A wheel carrier rides on upright guides under coil springs. Something must end its upward travel before the springs are crushed.
1. Datum: the underside of the block above. At mid travel the carrier's top is 51 mm below it, and it must stop after rising 10 mm.
2. A rubber washer, 22 mm outside and 3 mm thick, cushions the stop. It sits between this part and the carrier and needs backing over nearly its whole face.
3. The guide through the middle is 12 mm in diameter.
4. The spring around it is 25 mm inside and must not buckle or rub hard.
5. Load: 295 N, when the whole robot rests on one wheel with its two stops.
6. The part is trapped in place, with no fixing of its own. 1,200 a year.

The length follows from the stack: 51 less 10 of travel and 3 of rubber leaves 38 mm.

A plain sleeve does both jobs, stopping the carrier and leading the spring. Its outside is 22 mm, the same as the washer, so the rubber is backed to within 0.5 mm of its edge. That leaves 1.5 mm all round inside the spring, enough to keep it straight without gripping it. The 12.2 mm bore slips over the guide by hand.

The load is small: 295 N on about 230 mm² of end face is 1.3 MPa. Aluminium 6061 bar is therefore ample, and it turns and parts off quickly. The outer edges have 0.5 mm chamfers so that they don't catch the spring's coils or cut the rubber. Nothing else is needed, since block, guide and washer hold the sleeve captive.

CAD program (build123d, mm):

```python
"""Stop sleeve. Its lower end, on the rubber washer, is at z = 0; its upper end, at z = 38, meets the underside of the block above."""

from build123d import *

SLOT_Z = (178, 201)  # heights over the floor; the second is the top of the block above
TYRE = (168, 45)
AXLE_Z = TYRE[0] / 2
TRAVEL = 10  # of the suspension, each way
CARRIER = (40, 124, 66)
CARRIER_UP = 48  # its top above the axle
STOP_SLEEVE = (22, 12.2, 0.5)  # leads the spring and backs the upper buffer: outside, bore, edge
BUFFER = (22, 3)  # rubber washers that end the travel
BLOCK = (30, CARRIER[1], 18)  # end blocks
DECK_Z = SLOT_Z[1]
SLEEVE_Z = AXLE_Z + CARRIER_UP + TRAVEL + BUFFER[1]
SPRING_Z = (AXLE_Z + CARRIER_UP, DECK_Z - BLOCK[2])
LOW = (Align.CENTER, Align.CENTER, Align.MIN)


def sleeve(outside, bore, length, edge):
    with BuildPart() as piece:
        Cylinder(outside / 2, length, align=LOW)
        if edge:
            chamfer(piece.edges().filter_by(GeomType.CIRCLE), edge)
        Hole(bore / 2)
    return piece.part


result = sleeve(*STOP_SLEEVE[:2], SPRING_Z[1] - SLEEVE_Z, STOP_SLEEVE[2])
```
